Rubble that drops into a robot's slew gear would jam it. The large toothed ring is sheltered by the turntable above it; the small pinion beside it is not. Design the pinion's cover, 150 a year.

Datum: the slew axis, and the deck's top face as height 0. The pinion lies in the y direction.
- Pinion: centre at y = 267.5, 47.5 mm tip radius. With its end cap it reaches 59 mm high.
- Ring: tooth tips at 230 mm radius.
- Turntable: turns with its underside at 64 mm, out to 242 mm radius. The cover must reach in beneath it.
- Motor bolts: heads on the deck at x = ±53, y = 267.5, about 21 mm across corners.
- Tapped M6 holes in the deck at x = ±84, y = 256.
- Power box: stands on the deck behind y = 268, from x = -84.5 outward.
- It must come off from above once the turntable is away.

Only 5 mm separates the pinion's cap from the turntable, and the cover's roof has to pass between them. Sheet of 2 mm does it: the roof lies from 60.5 to 62.5 mm, with 1.5 mm of air on either side.

The cover is laser-cut from S235 and bent four times into a channel with two feet turned outward. Inside it is 136 mm wide, which clears the pinion by 20 mm a side and also the motor's bolt heads. It runs from y = 224, well under the turntable's rim, to y = 326, 11 mm past the pinion.

The roof's inner edge is cut to 232.5 mm radius, so it follows the ring's teeth at 2.5 mm. The feet end at y = 266, 2 mm short of the power box, and behind them the walls stop 10 mm above the deck. Two 6.6 mm holes take the M6 screws.

The part in CadQuery (millimetres):

```python
"""Gear guard."""

import cadquery as cq


def both_sides(half):
    """An outline from its right half, given from the bottom up."""
    return half + [(-p[0], *p[1:]) for p in half[::-1] if p[0]]


CLEAR = {3: 3.2, 4: 4.5, 5: 5.5, 6: 6.6, 8: 9, 10: 11, 12: 13.5, 16: 17.5, 22: 23, 26: 27}
MODULE = 5
RING_TEETH = 90
GEAR_GUARD, GEAR_GUARD_Y, GEAR_GUARD_SCREWS = (68, 62.5, 2), (224, 266, 326), [(84, 256), (-84, 256)]  # over the pinion, and in under the turntable's rim

(half, top, t), (front, foot, back) = GEAR_GUARD, GEAR_GUARD_Y

section = both_sides([
    (half, top - t), (half, 0), (half + 28, 0),
    (half + 28, t), (half + t, t), (half + t, top),
])
guard = cq.Workplane("XZ", origin=(0, front, 0)).polyline(section).close().extrude(front - back)

# inside of the bends, then outside
guard = (
    guard.edges("|Y")
    .filter(lambda e: abs(e.Center().x) < half + 2 * t and t / 2 < e.Center().z < top - t / 2)
    .fillet(t)
)
guard = (
    guard.edges("|Y")
    .filter(lambda e: abs(e.Center().x) < half + 2 * t and not t / 2 < e.Center().z < top - t / 2)
    .fillet(2 * t)
)

guard = guard.cut(cq.Workplane("XY").box(400, back - foot, 10, centered=(True, False, False)).translate((0, foot, 0)))
guard = guard.cut(cq.Workplane("XY", origin=(0, 0, -10)).circle((MODULE * (RING_TEETH + 2) + 5) / 2).extrude(top + 20))
guard = guard.cut(
    cq.Workplane("XY", origin=(0, 0, -10)).pushPoints(GEAR_GUARD_SCREWS).circle(CLEAR[6] / 2).extrude(top + 20)
)

result = guard
```
